The windscreen and roof of a toy car swing up through 108° and become the robot's back. Datum: the pivot, robot standing, y rearward, z up, x from the middle; pairs are (y, z).

- Pivot: 2.5 mm pins through gearbox cheeks, x 9.5 to 12 on both sides
- Lift rod, left side, x 15.6 to 18.6, pinned at (−14.7, 3.1); it can pull with 340 N
- Neck at (0, 125): a 2.5 mm pin through the hood frame's lugs, which start at x 16.4
- The head's two tails, out to x 15.5, are pushed from behind at y −3.8 near the neck
- A 2 mm slider, y −0.5 to 1.5, moves 25 mm along z; its middle slot is 4.5 mm wide
- A cover plate, y −2.2 to −0.7, is held at x ±20, z 46 and x ±27, z 103.5

The outside is on show; 200,000 a year.

This piece is bodywork and a lift lever at once. ABS moulds with a good surface, and one moulding does both jobs: a 1.5 mm shell shaped as windscreen and roof, 1.1 mm at the sunk windscreen, with plates about 3 mm thick standing up inside it.

As drawn, the outside will show sink marks: a 1.5 mm wall hides ribs up to about 0.9 mm, and the plates are 3 mm, the slider's ribs 1.6 mm, the walls of the cored posts and bosses 1.5 to 1.6 mm. Before the mould is made, each plate needs a groove 4 mm wide and 0.4 mm deep on the outside, along its whole root, to mask the mark. Over each of the two posts and four bosses, a round recess 6 mm wide and 0.4 mm deep does the same. The ribs must come down to 0.9 mm at the shell, and the windscreen's inside must sink by 0.4 mm too, so that its wall is 1.5 mm again.

At the pivot two plates fork round each gearbox cheek, so the pins are held on both sides and don't tilt. On the left the outer one and a third plate fork round the rod at the rocker's 15 mm radius. Under 340 N its pin presses on both, over about 4.5 mm after draft and lead-ins: 340 / (2.5 x 4.5) = 30 MPa.

The pins are pressed into pivot and rocker, where the bores are 2.48 mm. At the neck the holes are 2.7 mm and run. The front edges of the neck's lugs lie at y −3.8, where they push the head up.

Two posts of 4.2 mm guide the slider by its slot, with ribs behind it. Four bosses take the cover plate. All plates and posts stand along y, with draft, so the mould opens that way. The pin bores run along x, and need a slide on each side.

The model, in build123d:

```python
"""Cabin."""

from functools import cache
from math import acos, atan2, cos, degrees, dist, radians, sin, sqrt, tan
from build123d import *

WALL = 1.5
COVE = WALL / 2  # the radius in the inside corner between two walls
DRAFT = 1
TAPER = 0.6  # the draft of ribs, bores and tall walls
PLAY = 0.3  # between pieces that pass each other
PIN_HOLE = 2.7
PIN_SEAT = 2.48  # each seat is 1% under its pin or shaft, and grips by the knurl, which stands 0.1 proud all round
LEAD_IN = 0.3
PIN_HEAD = 4.2
PILOT = 1.8
BOSS = 4.4
POST = 4.2
SIDES = (1, -1)
UP = (0, 0, 1)
BACK = (42, 77)  # cabin on the gearbox
NECK = (42, 202)  # hood and head on the cabin
LIFT = 108  # the cabin's swing from robot to car
ROCKER = 15  # arm on the cabin that the rod lifts
CABIN_ROWS = {
    -7: [(0, 4), (17, 3), (29, 0), (32.3, -14)],
    2: [(0, 7.8), (19, 7), (30, 4), (33, -14)],
    20: [(0, 13.5), (21, 12.3), (30.5, 7.5), (33.3, -14)],
    38: [(0, 17.5), (23, 16), (31.5, 9.5), (34, -14)],
    56: [(0, 18.5), (25, 16.5), (35.3, 10.5), (37.8, -14)],
    80: [(0, 16), (27, 14), (36, 9.5), (37.9, -14)],
    100: [(0, 12.5), (28, 10), (35.8, 6), (37.9, -14)],
    113: [(0, 9.5), (28, 7), (35.3, 3.5), (37.5, -14)],
}
CABIN_ENDS = (-6.8, 112.8)
CABIN_RIM = [(1, -12), (1, -4.8), (-9, -2), (-9, 34), (-2.2, 44), (-2.2, 120), (30, 120), (30, -12)]
WINDSCREEN = [(0, 57), (22, 55), (25.5, 98), (0, 104)]
CABIN_LUG = (12.3, 15.3)
INNER_LUG, ROD_LUG = (6.2, 9.2), (18.8, 22)  # with it they fork round the gearbox's cheek and round the rod
NECK_LUG = (13.2, 16.1)
LINK_Y = -2.2  # front of the link plate
RUNNER_Y, RUNNER_T = -0.5, 2
RUNNER_POSTS, RUNNER_REST, FORK_X = (22, 47), 68, 5
LINK_SCREWS = [(20, 46), (27, 103.5)]
FLAP_TAIL = (-3.8, -9, 15.5)  # front of the cabin's lug, on which the flap's tail bears, and how far down and out it reaches
CRANK = (60.5, 43.5)


def spot(axis, a, b, level):
    level = level(a, b) if callable(level) else level
    return Vector({"x": (level, a, b), "y": (a, level, b), "z": (a, b, level)}[axis])


def whole(half):
    """An outline from its half at a >= 0."""
    return half + [(-p[0], *p[1:]) for p in half[::-1] if p[0]]


def rect(a0, a1, b0, b1):
    return [(a0, b0), (a1, b0), (a1, b1), (a0, b1)]


def polar(about, radius, angle):
    return about[0] + radius * cos(radians(angle)), about[1] + radius * sin(radians(angle))


def bearing(a, b):
    return degrees(atan2(b[1] - a[1], b[0] - a[0]))


def seen_from(origin, point):
    return point[0] - origin[0], point[1] - origin[1]


def wrap(*circles):
    """The outline that runs anticlockwise round circles (a, b, radius)."""
    normals = [bearing(c, d) - degrees(acos((c[2] - d[2]) / dist(c[:2], d[:2]))) for c, d in zip(circles, circles[1:] + circles[:1])]
    corners = []
    for c, start, end in zip(circles, normals[-1:] + normals, normals):
        sweep = (end - start) % 360
        steps = 2 if c[2] and sweep > 120 else 1
        corners += [(*polar(c, c[2] / cos(radians(sweep / steps / 2)), start + sweep * (k + 0.5) / steps), c[2]) for k in range(steps)]
    return corners


def shrunk(outline, inset):
    """The outline moved inward, its radii following."""
    pts = [Vector(p[0], p[1]) for p in outline]
    hand = 1 if sum(a.cross(b).Z for a, b in zip(pts, pts[1:] + pts[:1])) > 0 else -1
    corners = []
    for before, p, after, given in zip(pts[-1:] + pts, pts, pts[1:] + pts[:1], outline):
        u, v = (p - before).normalized(), (after - p).normalized()
        q = p + Vector(-u.Y - v.Y, u.X + v.X) * (hand * inset / (1 + u.dot(v)))
        radius = given[2] if len(given) > 2 else 0
        corners.append((q.X, q.Y, radius and radius - inset * (1 if hand * u.cross(v).Z > 0 else -1)))
    return corners


def sides_of(axis, outline, level):
    """The lines and arcs of an outline."""
    pts, corners = [Vector(p[0], p[1]) for p in outline], []
    for before, p, after, given in zip(pts[-1:] + pts, pts, pts[1:] + pts[:1], outline):
        u, v = (p - before).normalized(), (after - p).normalized()
        radius, half = given[2] if len(given) > 2 else 0, radians(u.get_angle(v) / 2)
        marks = [p - u * radius * tan(half), p + (v - u).normalized() * radius * (1 / cos(half) - 1), p + v * radius * tan(half)] if radius else [p]
        corners.append([spot(axis, m.X, m.Y, level) for m in marks])
    edges = []
    for this, then in zip(corners, corners[1:] + corners[:1]):
        if len(this) == 3:
            edges.append(Edge.make_three_point_arc(*this))
        if (then[0] - this[-1]).length > 1e-5:
            edges.append(Edge.make_line(this[-1], then[0]))
    return edges


def prism(axis, outline, start, end, draft=0, inset=0):
    """The outline drawn from start to end, narrowing by the draft. A level may be a sloping plane: a function of a and b."""
    depth = (spot(axis, *outline[0][:2], end) - spot(axis, *outline[0][:2], start)).length
    near = sides_of(axis, shrunk(outline, inset), start)
    far = sides_of(axis, shrunk(outline, inset + depth * tan(radians(draft))), end)
    faces = [Face(Wire(near)), Face(Wire(far))]
    for a, b in zip(near, far):
        if a.geom_type == GeomType.LINE:
            faces.append(Face(Wire.make_polygon([a @ 0, a @ 1, b @ 1, b @ 0])))
        else:
            faces.append(Face.revolve(Edge.make_line(a @ 0, b @ 0), degrees(a.length / a.radius), Axis(a.arc_center, (a % 0).cross(a % 0.1))))
    return Solid(Shell(faces)).fix()


def cone(axis, centre, d, start, end, draft=0):
    a, b = spot(axis, *centre[:2], start), spot(axis, *centre[:2], end)
    plane = Plane(a, z_dir=b - a)
    if draft:
        return Solid.make_cone(d / 2, d / 2 - (b - a).length * tan(radians(draft)), (b - a).length, plane)
    return Solid.make_cylinder(d / 2, (b - a).length, plane)


def flowing(axis, rows):
    """A smooth body through sections that are open lines of corners, rounded off; the last two corners of each close it."""
    wires = []
    for level, outline in rows.items():
        *line, a, b = [spot(axis, *p[:2], level) for p in outline]
        marks = [line[0], *((p + q * 4 + r) / 6 for p, q, r in zip(line, line[1:], line[2:])), line[-1]]
        wires.append(Wire([Edge.make_spline(marks, parameters=list(range(len(marks)))), *Wire.make_polygon([line[-1], a, b, line[0]], close=False).edges()]))
    return Solid.make_loft(wires)


def put(body, both=False, mode=Mode.ADD):
    """Adds a body to the piece in hand, and with both its mirror image too."""
    add(body, mode=mode)
    if both:
        add(body.mirror(Plane.YZ), mode=mode)


def take(body, both=False):
    put(body, both, Mode.SUBTRACT)


def pocket(axis, outline, start, end, draft=0, both=False):
    take(prism(axis, outline, start, end, draft), both)


def bore(axis, centre, d, start, end, draft=0, both=False, lead=0):
    """A hole from its mouth at start, with a lead-in chamfer."""
    take(cone(axis, centre, d, start, end, draft), both)
    if lead:
        take(cone(axis, centre, d + 2 * lead, start, start + (1.5 if end > start else -1.5) * lead, 45), both)


def pin_hole(centre, d, mouth, end):
    """A hole along x in a drafted lug, with a lead-in at its mouth."""
    way = 1 if end > mouth else -1
    return cone("x", centre, d + 2 * (LEAD_IN + 0.1), mouth - way * 0.1, mouth + way * 1.5 * LEAD_IN, 45).fuse(cone("x", centre, d, mouth, end))


def pair(centre, d, mouth, end):
    """The sizes of a pin hole on the left, and of its mirror image."""
    return [(centre, d, side * mouth, side * end) for side in SIDES]


def pin_holes(holes):
    for hole in holes:
        take(pin_hole(*hole))


def drafted(face, run):
    """Where a lug's outer face stands, so far from its root."""
    return face - run * tan(radians(TAPER))


def common(body, *others):
    for other in others:
        body = Compound(body.intersect(other).solids())
    return body


def lug(profile, span, pull, root, tip, draft=TAPER):
    """A plate with a side profile, span[0] to span[1] thick in x at its root and drafted along the pull to its tip."""
    return common(prism("x", profile, span[0] - 1, span[1] + 1), prism(pull, rect(*span, -300, 300), root, tip, draft))


def coved(room, edges, radius=COVE):
    """A room with these edges rounded, so that the walls round it meet in a radius."""
    return room.solid().fillet(radius, list(edges))


def floor_edges(room, way):
    """The edges of the face of a room that lies farthest along the way."""
    return room.faces().sort_by(Axis((0, 0, 0), way))[-1].edges()


THROW = ROCKER * sin(radians(LIFT / 2))
ROD = sqrt(dist(BACK, CRANK) ** 2 - (ROCKER * cos(radians(LIFT / 2))) ** 2)
ROD_ANGLE = bearing(CRANK, BACK) + degrees(acos(ROD / dist(BACK, CRANK)))
ROCKER_PIN = polar(CRANK, THROW + ROD, ROD_ANGLE)
BACK_PIN_X = drafted(CABIN_LUG[1], 12)
ROD_PIN_X = drafted(ROD_LUG[1], 26)
CABIN_HOLES = [*pair((0, 0), PIN_SEAT, BACK_PIN_X, INNER_LUG[0] - PLAY), *pair(seen_from(BACK, NECK), PIN_HOLE, drafted(NECK_LUG[1], 9), NECK_LUG[0] - PLAY),
               (seen_from(BACK, ROCKER_PIN), PIN_SEAT, ROD_PIN_X, CABIN_LUG[0] - PLAY)]


@cache
def cabin_body(inset):
    """Windscreen and roof; with an inset, the room under them."""
    rows = {}
    for z, row in CABIN_ROWS.items():
        half = [p[:2] for p in shrunk(whole(row), inset)[:len(row)]]
        half[-1:] = [(half[-1][0], -8), (half[-1][0], -14)]
        rows[z] = [(-x, y) for x, y in half[:0:-1]] + half + [(half[-1][0], -16 - inset), (-half[-1][0], -16 - inset)]
    return common(flowing("z", rows), prism("y", rect(-50, 50, *CABIN_ENDS), -10, 25, TAPER, inset))


def cabin_post(centre, front, d=BOSS):
    """A boss that hangs from the roof, cored by its screw's pilot."""
    put(common(cone("y", centre, d + 2 * (20 - front) * tan(radians(TAPER)), 20, front, TAPER), cabin_body(WALL / 2)))
    take(common(cone("y", centre, PILOT, front, 20, TAPER), cabin_body(WALL + 0.3)))


neck, rocker = seen_from(BACK, NECK), seen_from(BACK, ROCKER_PIN)
with BuildPart() as cabin:
    put(cabin_body(0))
    take(coved(cabin_body(WALL), floor_edges(cabin_body(WALL), UP).filter_by(GeomType.BSPLINE)))
    add(prism("x", CABIN_RIM, -50, 50), mode=Mode.INTERSECT)
    take(prism("y", whole(WINDSCREEN), 25, 5, DRAFT).cut(cabin_body(0).moved(Location((0, -0.4, 0)))))
    pocket("y", rect(INNER_LUG[0] - 0.1, CABIN_LUG[0], -9, -0.8), -10, 9, both=True)  # the gearbox's cheeks, the runner and the rod pass here
    pocket("y", rect(-INNER_LUG[1], INNER_LUG[1], -9, -0.8), -10, RUNNER_Y + RUNNER_T + 0.7)
    pocket("y", rect(CABIN_LUG[1], ROD_LUG[0], -9, -3.5), -10, 9)
    # A fork at each pivot, and on the left a forked rocker; lugs at the neck, whose front edges lift the head
    seat = [(9, -5, 0), (14, 22, 0), (-3, 12, 0)]
    room = cabin_body(WALL / 2).fuse(prism("x", rect(-25, 0, -8, 30), -25, 25))
    plate = lambda span, *circles: common(lug(wrap(*circles), span, "y", 14, -19), room)
    for span in (CABIN_LUG, ROD_LUG):
        put(plate(span, *seat, (*rocker, 3.6), (0, 0, 4.2)))
    put(plate(CABIN_LUG, *seat, (0, 0, 4.2)).mirror(Plane.YZ))
    put(plate(INNER_LUG, (10, 4, 0), *seat[1:], (0, 0, 4.2)), both=True)
    put(lug(wrap((FLAP_TAIL[0], 113, 0), (LINK_Y, 107.5, 0), (8.3, 107, 0), (7.5, 113, 0), (*neck, -FLAP_TAIL[0])), NECK_LUG, "y", 9, -4), both=True)
    under_top = cabin.edges().filter_by(Axis.Y, tolerance=2).filter_by_position(Axis.Z, CABIN_ENDS[1] - WALL - 0.3, CABIN_ENDS[1] - WALL)
    fillet([edge for edge in under_top if abs(edge.center().X) < NECK_LUG[1]], COVE)
    pin_holes(CABIN_HOLES)
    pocket("y", rect(24.5, 40, -9, PIN_HEAD / 2 + 0.4), 10, -10, both=True)  # the pins go in here
    bore("x", (0, 0), PIN_HEAD + PLAY, *ROD_LUG)
    # Guides of the runner, and bosses for the link plate
    for z, half in (*((z, FORK_X) for z in RUNNER_POSTS), (RUNNER_REST, 18)):
        put(common(prism("y", rect(-half, half, z - WALL / 2 - 0.1, z + WALL / 2 + 0.1), 20, RUNNER_Y + RUNNER_T + 0.2, TAPER), cabin_body(WALL / 2)))
    for z in RUNNER_POSTS:
        cabin_post((0, z), RUNNER_Y - 0.2, POST)
    for x, z in LINK_SCREWS:
        for side in SIDES:
            cabin_post((side * x, z), LINK_Y + WALL)

result = cabin.part
```
